- Fixes a small gearmotor to a robot's plastic deck, where it carries a wheel on its shaft.
- Datum: the deck's top face, under the middle of the gearbox; x along the shaft.
- Gearbox: 9 long, 12 wide, 10 high, lying on the deck. Brass end plates 0.8 thick have the full section; between them nothing is wider than 10.8.
- Deck: 3 thick, 2.4 mm holes at y = ±11, reachable from below.
- Free length along x: from 5 behind the datum, where walls beside the motor begin, to 7 ahead, where the wheel's hub begins.
- The wheel, whose middle is 12 ahead of the datum, pushes the gearbox up off the deck, with 40 N at worst. The motor behind the gearbox is equally high and rests on the deck as far as 19.5 behind the datum. The motor must not shift along its shaft either.
- Gearbox height varies slightly.
- Technicians undo it for repairs.
- 1,000 a year.

A bridge over the gearbox takes the upward push. The wheel stands ahead of it, so the motor tips about its back end: 40 N × (12 + 19.5) / 19.5 is 65 N on the bridge, or 32 N for each of two M2 screws. That is about 16 N/mm² in the thread, which is little for steel. The bridge is moulded in ABS with a plain core that rises into the channel, and 0.6° of draft.

The channel is 9.8 mm high over a 10 mm gearbox. The feet therefore start 0.2 mm off the deck, and the screws pull the roof down until the motor is tight, even if the gearbox is a little low. The roof is 2 mm thick, the side walls 1.2.

Inside each wall, a key stands 0.5 mm proud. It is 6.95 mm long at the feet and fits into the 7.4 mm between the brass end plates, so it stops the motor endwise without another screw.

Hexagonal pockets in the 3.3 mm ears hold the nuts, and a technician needs only a key from below.

CAD program (CadQuery, mm):

```python
"""Motor clamp. Its feet are at z = 0, the motor's axis along x."""

from math import cos, radians, tan
import cadquery as cq

M2_CLEAR = 2.4
DECK_DRAFT = 0.6
GEAR_W, GEAR_H, GEAR_L, GEAR_PLATE = 12, 10, 9, 0.8
CLAMP_L, CLAMP_WALL, CLAMP_ROOF, CLAMP_EAR_T, CLAMP_PITCH, CLAMP_SPAN = 9, 1.2, 2, 3.3, 22, 28
CLAMP_PLAY, CLAMP_KEY, NUT_POCKET, NUT_POCKET_AF = 0.15, 0.5, 2.1, 4.05
CLAMP_PINCH = 0.2  # the feet stand this far off the deck until the screws draw the roof onto the gearbox
CLAMP_CHANNEL = GEAR_H - CLAMP_PINCH
DRAFT = 1


def lean(height, angle=DRAFT):
    return height * tan(radians(angle))


inner = GEAR_W / 2 + CLAMP_PLAY + lean(GEAR_H, DECK_DRAFT)
screws = [(0, -CLAMP_PITCH / 2), (0, CLAMP_PITCH / 2)]

ears = (
    cq.Workplane("XY")
    .placeSketch(cq.Sketch().rect(CLAMP_L, CLAMP_SPAN).vertices().fillet(3))
    .extrude(CLAMP_EAR_T, taper=DECK_DRAFT)
)
bridge = (
    cq.Workplane("XY")
    .rect(CLAMP_L, 2 * (inner + CLAMP_WALL))
    .extrude(CLAMP_CHANNEL + CLAMP_ROOF, taper=DECK_DRAFT)
)
clamp = ears.union(bridge).faces(">Z").edges("|X").fillet(1)

# the channel narrows between the gearbox's plates, and so holds the motor endwise
channel = (
    cq.Sketch()
    .rect(CLAMP_L + 1, 2 * inner)
    .push([(0, -inner), (0, inner)])
    .rect(GEAR_L - 2 * GEAR_PLATE - 3 * CLAMP_PLAY, 2 * CLAMP_KEY, mode="s")
)
clamp = clamp.cut(cq.Workplane("XY").placeSketch(channel).extrude(CLAMP_CHANNEL, taper=DECK_DRAFT))

nuts = (
    cq.Workplane("XY", origin=(0, 0, CLAMP_EAR_T))
    .pushPoints(screws)
    .polygon(6, NUT_POCKET_AF / cos(radians(30)))
    .extrude(-NUT_POCKET)
)
holes = cq.Workplane("XY").pushPoints(screws).circle(M2_CLEAR / 2).extrude(CLAMP_EAR_T)

result = clamp.cut(nuts).cut(holes)
```
